The cam drives a dial with eight rollers, 40 across, on a radius of 105.5. One turn must move the dial 45° and lock it for 60°, without play. Measure x along the cam from abreast of the dial's axis. The cam's axis is 97.47 from the dial's. The rollers reach from 40.5 to 63.8 above it, and their studs' heads, 34 across, down to 37.5; the dial's underside is at 64 and the trough's floor 66 below.

Along x:
- lock nut M35 x 1.5: -195 to -183
- thrust ring, 35 bore: -183 to -170.5
- needle bearing, 40 bore: -169 to -149
- thrust cage and washer, 50 bore: -148 to -141
- gear wheel, 50 bore, 14 mm key: -141 to -100
- needle bearing, 50 bore: 111 to 136
- seal, 45: 139 to 147
- switch flag: from 149, on a 20 mm stub with an M8 thread and a 4 mm pin, which sits 16 off the cam's axis and in mid-dwell points away from the dial's

The cam goes in through a 126 bore. The locked dial pushes 6.2 kN along it. It runs in oil at 71 rpm. 600 a year.

A 124 mm barrel fills the room: it passes the 126 bore and stays 2 mm under the dial. It is 152 long, with one track of three laps, so the next roller enters before the last one leaves.

In the dwell two rollers stand 80.75 apart and grip a straight middle rib 40.77 wide. That is 0.012 too thick at each roller, which takes out the play. The 6.2 kN spread over 20.5 mm of contact gives about 745 MPa, so the ribs must be hard: 100Cr6, induction hardened.

The shaft is turned, but the track can only be milled, on five axes. Its floor has 6.5 mm coves, which a 12 mm ball mill can cut and which end below the rollers' contact. Flanks that don't grip are cut back 0.7 mm, so that a roller never rubs on both sides. Journals and gripping flanks are ground between the same centres. The nut's end has a centre hole. At the flag's end the M8 thread's mouth is the other centre, a 60° cone 12 mm across: in a plain mouth the grinder's centre would bear only on the thread's edge. The cone is 3.5 mm deep and leaves 14.5 mm of thread.

The model, in CadQuery:

```python
"""Barrel cam. One track of three laps; z = 0 lies abreast of the dial's axis, and mid-dwell on +y, where two rollers grip the middle rib.

It is induction hardened; then the journals and all flanks that grip are ground between the same centres."""

import math
import cadquery as cq

STATIONS = 8
STEP = 360 / STATIONS
DIAL_D = 320
FOLLOWER_R = 105.5
ROLLER_D = 40
PIP_D = 2.5
PIP_MOUTH = 5.3
PIP_DEPTH = 5
ROOT_R = 0.6  # a turned inside corner
KEYWAY_R = 0.381
RELIEF_L, RELIEF_DEPTH = 2.5, 0.3  # where a ground seat meets its shoulder
SLIP = 0.03
WHEEL_PRESS = 0.04
BULKHEAD_X = -160
BULKHEAD_T = 12
CAM_Y = FOLLOWER_R * math.cos(math.radians(STEP / 2))
CAM_D = 124
BARREL_L = 152
BARREL_COVE = 2
BARREL_EDGE = 0.5
RIB_EDGE = 0.2
CAM_ROOT_D, TRACK_ROOT_D, TRACK_COVE = 60, 65, 6.5  # the shaft beside the barrel; the track's floor and its coves, which take a ball mill of 12 and end below the rollers
RIB_ENDS, RIB_END_Z = {-1: 120, 1: 208}, 60  # by side, degrees from mid-dwell at which a flat takes the outer rib down to the root; where it begins along the cam
DWELL = 60  # degrees of the cam in which the dial is locked
FLANK_PRELOAD, FLANK_RELIEF = 0.012, 0.7  # all round the cam a rib is so much too thick at each roller that grips it; a roller's other flank is cut back
GRIPS, RAMP = {-1: (-42, 8), 1: (13, 59)}, 5
INNER_REACH, OUTER_REACH = 60, 45  # degrees to each side of the cam's crown in which a roller can touch these flanks
CAM_END_X, CAM_JOURNAL_D, CAM_SEAT_D, CAM_SHOULDER_X, CAM_EDGE = -197, 40, 50, -100, 1
CAM_THREAD_D = 35
CAM_THREAD_L = 13
CAM_NECK_D = 32.7
CAM_NECK_L = 4
FAR_SHOULDER_X = 104
FAR_SEAL_X = 139
FLAG_X = 149
FAR_NEEDLES = (50, 58, 25, 43)
CAM_SEAL = (45, 62, 8)
THRUST_T = 3
CAM_WASHER_T = 4
PLATE_T = 10
FLAG_STUB_D = 20
FLAG_STUB_L = 3
FLAG_THREAD = 18
FLAG_MOUTH = 12  # the thread's mouth is the centre at the flag's end
FLAG_PIN_D = 4
FLAG_PIN_L = 16
FLAG_PIN_R = 16
PLATE_X = BULKHEAD_X - PLATE_T
CAM_WHEEL_X = BULKHEAD_X + BULKHEAD_T + THRUST_T
CAM_KEY_L = 36
KEYS = {6: (6, 3.5, 2.8), 14: (9, 5.5, 3.8)}  # DIN 6885, by width: height, depth in the shaft, depth in the hub
PITCH = {4: 0.7, 5: 0.8, 6: 1, 8: 1.25, 10: 1.5}
HOLE_EDGE = 0.3


def polar(radius, angle, centre=(0, 0)):
    return centre[0] + radius * math.cos(math.radians(angle)), centre[1] + radius * math.sin(math.radians(angle))


def turned(*points):
    """A closed profile of (radius, height), revolved about z. A third number rounds that corner."""
    profile = cq.Sketch().polygon([point[:2] for point in (*points, points[0])])
    for u, v, radius in (point for point in points if len(point) == 3):
        profile.reset().vertices(cq.selectors.NearestToPointSelector((u, v, 0))).fillet(radius)
    return cq.Workplane("XZ").placeSketch(profile.reset()).revolve(360, (0, 0, 0), (0, 1, 0))


def relief_groove(r, z, way):
    """DIN 509 E, from a shoulder at z that way along a ground seat."""
    return [(r - RELIEF_DEPTH, z, ROOT_R), (r - RELIEF_DEPTH, z + way * RELIEF_L / 2), (r, z + way * RELIEF_L)]


def steps_line(start, *steps, edge=0.5, relieved=()):
    """The turned line of a shaft from start: each step is (diameter, to). Outer corners are chamfered and inner ones round; the relieved diameters end in a groove."""
    points, low = [], start
    sizes = [0, *(d for d, _ in steps), 0]
    for k, (d, high) in enumerate(steps):
        ends = []
        for z, way, other in ((low, 1, sizes[k]), (high, -1, sizes[k + 2])):
            if d > other + 2 * (edge + ROOT_R):
                ends.append([(d / 2 - edge, z), (d / 2, z + way * edge)])
            elif other > d + 2 * (edge + ROOT_R):
                ends.append(relief_groove(d / 2, z, way) if d in relieved else [(d / 2, z, ROOT_R)])
            else:  # a low step is a ramp
                ends.append([(d / 2, z + way * max(d - other, 0))])
        points += ends[0] + ends[1][::-1]
        low = high
    return points


def solid_of(line):
    """All between a turned line and its axis."""
    return turned((0, line[0][1]), *line, (0, line[-1][1]))


def centre_hole():
    """Down from z = 0, for the centres of lathe and grinder."""
    cone = (PIP_MOUTH - PIP_D) / 2 / math.tan(math.radians(30))
    return turned((0, 0), (PIP_MOUTH / 2, 0), (PIP_D / 2, -cone), (PIP_D / 2, -PIP_DEPTH), (0, -PIP_DEPTH - 0.3 * PIP_D))


def drilled(d, depth):
    """A blind hole down from z = 0, with its chamfer and the drill's point."""
    return turned((0, 0), (d / 2 + HOLE_EDGE, 0), (d / 2, -HOLE_EDGE), (d / 2, -depth), (0, -depth - 0.3 * d))


def tapped(d, depth, mouth):
    """A blind coarse thread down from z = 0, its mouth a 60 degree centre; the core hole goes three pitches further."""
    pitch = PITCH[d]
    cone = (mouth - d) / 2 / math.tan(math.radians(30))
    core, end = (d - pitch) / 2, depth + 3 * pitch
    return turned((0, 0), (mouth / 2, 0), (d / 2, -cone), (d / 2, -depth), (core, -depth), (core, -end), (0, -end - 0.6 * core))


def key_seat(d, width, z):
    """The floor of a keyway on a shaft's +x side, the key's length along the shaft."""
    return cq.Plane(origin=(d / 2 - KEYS[width][1], 0, z), xDir=(0, 0, 1), normal=(1, 0, 0))


def milled_keyway(d, width, length, z):
    return cq.Workplane(key_seat(d, width, z)).slot2D(length, width).extrude(KEYS[width][0]).faces("<X").edges().fillet(KEYWAY_R)


def modified_sine(t):
    """The share of the step that is done after the share t of its time."""
    if t > 0.5:
        return 1 - modified_sine(1 - t)
    if t < 1 / 8:
        return (math.pi * t - math.sin(4 * math.pi * t) / 4) / (4 + math.pi)
    return (2 + math.pi * t - 9 / 4 * math.sin(math.pi / 3 + 4 * math.pi * t / 3)) / (4 + math.pi)


def roller_angle(turn):
    """Where a roller stands, from +y about the dial's axis, when the cam has turned so far from mid-dwell."""
    laps, rest = divmod(turn, 360)
    return STEP * (laps - 0.5 + modified_sine(min(max((rest - DWELL / 2) / (360 - DWELL), 0), 1)))


def relief(angle, side):
    """How far the flank on that side is cut back from a roller that stands so far past the crown; negative where it grips."""
    start, end = GRIPS[side]
    outside = min(max(start - angle, angle - end, 0), RAMP)
    return FLANK_RELIEF * (1 - math.cos(math.pi * outside / RAMP)) / 2 - FLANK_PRELOAD


def flank(turn, radius, side):
    """How far along the cam the roller sweeps to that side, at the point that is uppermost after turn."""
    span = INNER_REACH if side * roller_angle(turn) > 0 else OUTER_REACH

    def reach(lean):
        angle = roller_angle(turn + lean)
        aside = max(FOLLOWER_R * math.cos(math.radians(angle)) - CAM_Y, -radius * math.sin(math.radians(span)) - ROLLER_D / 3)
        miss = abs(radius * math.sin(math.radians(lean)) + aside)
        half = ROLLER_D / 2 + relief(angle, side)
        return math.sqrt(half**2 - miss**2) - side * FOLLOWER_R * math.sin(math.radians(angle)) if miss < half else -DIAL_D - miss

    low, high = -span, span
    while high - low > 1e-5:
        a, b = (2 * low + high) / 3, (low + 2 * high) / 3
        low, high = (a, high) if reach(a) < reach(b) else (low, b)
    return side * reach(low)


INDEX, LAPS = 360 - DWELL, (-360, 0, 360)  # degrees of the cam in which the dial moves; where a roller's three laps begin
TRACK_SPANS = [(LAPS[0] - DWELL / 2, DWELL), *[(lap + DWELL / 2 + INDEX * k / 4, INDEX / 4) for lap in LAPS for k in range(4)]]  # the run-in, and the laps in quarters
RIB_FLAT, TRACK_FLOOR = (TRACK_ROOT_D / 2 - under for under in (0.03, 0.1))  # flats and coves run out into the root
COVE_PATH_R, FLANK_TOP = TRACK_FLOOR + TRACK_COVE, CAM_D / 2 - RIB_EDGE
TRACK_TOP, TRACK_FLARE = CAM_D / 2 + 1, 0.6  # the ribs' edges are broken at 1 in 2


def track_cove(turn, side):
    """What a ball leaves that rolls along flank and floor, as (radius, along the cam) from the flank down; the steeper the track, the wider."""
    lead = (flank(turn + 5, COVE_PATH_R, side) - flank(turn - 5, COVE_PATH_R, side)) / math.radians(10)
    overhang = max(side * (flank(turn, COVE_PATH_R, side) - flank(turn, COVE_PATH_R + 2, side)) / 2, 0)
    start = math.atan(overhang / math.hypot(1, lead / COVE_PATH_R))
    angles = [start - (start + math.pi / 2) * k / 6 for k in range(7)]
    radii = [COVE_PATH_R + TRACK_COVE * math.sin(angle) for angle in angles]
    widths = [TRACK_COVE * math.cos(angle) * math.sqrt(1 + lead**2 / (r * COVE_PATH_R)) for angle, r in zip(angles, radii)]
    top = flank(turn, radii[0], side)
    return [(r, top + side * (width - widths[0])) for r, width in zip(radii, widths)]


def track_section(turn):
    """In the plane through the cam's axis that is upright after turn: two flanks, each with its cove and its broken edge."""
    sides = []
    for side in (-1, 1):
        cove = track_cove(turn, side)
        radii = [cove[0][0] + (FLANK_TOP - cove[0][0]) * k / 10 for k in range(11)]
        points = [cq.Vector(*polar(r, 90 - turn), flank(turn, r, side)) for r in radii]
        foot = cq.Edge.makeSpline([cq.Vector(*polar(r, 90 - turn), along) for r, along in cove], parameters=list(range(len(cove))))
        mouth = cq.Vector(*polar(TRACK_TOP, 90 - turn), flank(turn, TRACK_TOP, side) + side * TRACK_FLARE)
        sides.append((cq.Edge.makeSpline(points, parameters=list(range(len(points)))), cq.Edge.makeLine(points[-1], mouth), foot))
    (left, left_edge, left_cove), (right, right_edge, right_cove) = sides
    top = cq.Edge.makeLine(left_edge.endPoint(), right_edge.endPoint())
    floor = cq.Edge.makeLine(right_cove.endPoint(), left_cove.endPoint())
    return cq.Wire.assembleEdges([left, left_edge, top, right_edge, right, right_cove, floor, left_cove])


def rib_end(side):
    """Across the cam, what a flat takes off the outer rib on that side."""
    angle = 90 - RIB_ENDS[side]
    foot, tip = polar(RIB_FLAT, angle), polar(TRACK_TOP, angle)
    return [polar(reach, angle - side * 90, point) for reach, point in ((CAM_D / 2, foot), (CAM_D / 2, tip), (-ROLLER_D / 2, tip), (-ROLLER_D / 2, foot))]


CAM_KEY_X, CAM_TIP_X, CAM_NECK_X = (CAM_WHEEL_X + CAM_WASHER_T + CAM_SHOULDER_X) / 2 - 1.5, FLAG_X + FLAG_STUB_L, CAM_END_X + CAM_THREAD_L
CAM_STEPS = [(CAM_THREAD_D, PLATE_X), (CAM_JOURNAL_D, CAM_WHEEL_X - THRUST_T + 0.5), (CAM_SEAT_D + WHEEL_PRESS, CAM_SHOULDER_X), (CAM_ROOT_D, FAR_SHOULDER_X),
             (FAR_NEEDLES[0], FAR_SEAL_X - 2), (CAM_SEAL[0], FLAG_X), (FLAG_STUB_D - SLIP, CAM_TIP_X)]
CAM_GROUND = [CAM_JOURNAL_D, CAM_SEAT_D + WHEEL_PRESS, FAR_NEEDLES[0], CAM_SEAL[0]]
CAM_LINE = steps_line(CAM_END_X, *CAM_STEPS, edge=CAM_EDGE, relieved=CAM_GROUND)
BARREL_END = [(CAM_ROOT_D / 2, BARREL_L / 2, BARREL_COVE), (CAM_D / 2 - BARREL_EDGE, BARREL_L / 2), (CAM_D / 2, BARREL_L / 2 - BARREL_EDGE)]
BARREL_LINE = [*[(r, -z, *radius) for r, z, *radius in BARREL_END], *BARREL_END[::-1]]
BARREL_REACH, FLAG_PIN_DEPTH = BARREL_L / 2 + BARREL_COVE + 1, FLAG_PIN_L / 2 + 1

cam = solid_of([(CAM_ROOT_D / 2, -BARREL_REACH), *BARREL_LINE, (CAM_ROOT_D / 2, BARREL_REACH)])
for start, arc in TRACK_SPANS:
    cam = cam.cut(cq.Solid.makeLoft([track_section(start + arc * k / 30) for k in range(31)]))
for lap in LAPS[1:]:  # the straight grooves beside the middle rib
    cam = cam.cut(cq.Solid.revolve(track_section(lap + DWELL / 2), [], DWELL, cq.Vector(0, 0, 0), cq.Vector(0, 0, 1)))
for side in RIB_ENDS:  # the outer ribs would run out in feather edges
    flat = cq.Workplane("XY", origin=(0, 0, side * RIB_END_Z)).polyline(rib_end(side)).close().extrude(side * (BARREL_REACH - RIB_END_Z))
    cam = cam.cut(flat)

root = cq.Workplane("XY", origin=(0, 0, -BARREL_L / 2)).circle(TRACK_ROOT_D / 2).extrude(BARREL_L)
neck = cq.Workplane("XY", origin=(0, 0, CAM_NECK_X)).circle(CAM_JOURNAL_D / 2).circle(CAM_NECK_D / 2).extrude(CAM_NECK_L)
cam = (
    cam.union(root)
    .union(solid_of(CAM_LINE))
    .cut(neck)
    .cut(milled_keyway(CAM_SEAT_D, 14, CAM_KEY_L, CAM_KEY_X))
    .cut(centre_hole().rotate((0, 0, 0), (1, 0, 0), 180).translate((0, 0, CAM_END_X)))
    .cut(tapped(8, FLAG_THREAD, FLAG_MOUTH).translate((0, 0, CAM_TIP_X)))
    .cut(drilled(FLAG_PIN_D, FLAG_PIN_DEPTH).translate((FLAG_PIN_R, 0, FLAG_X)))
)

result = cam
```
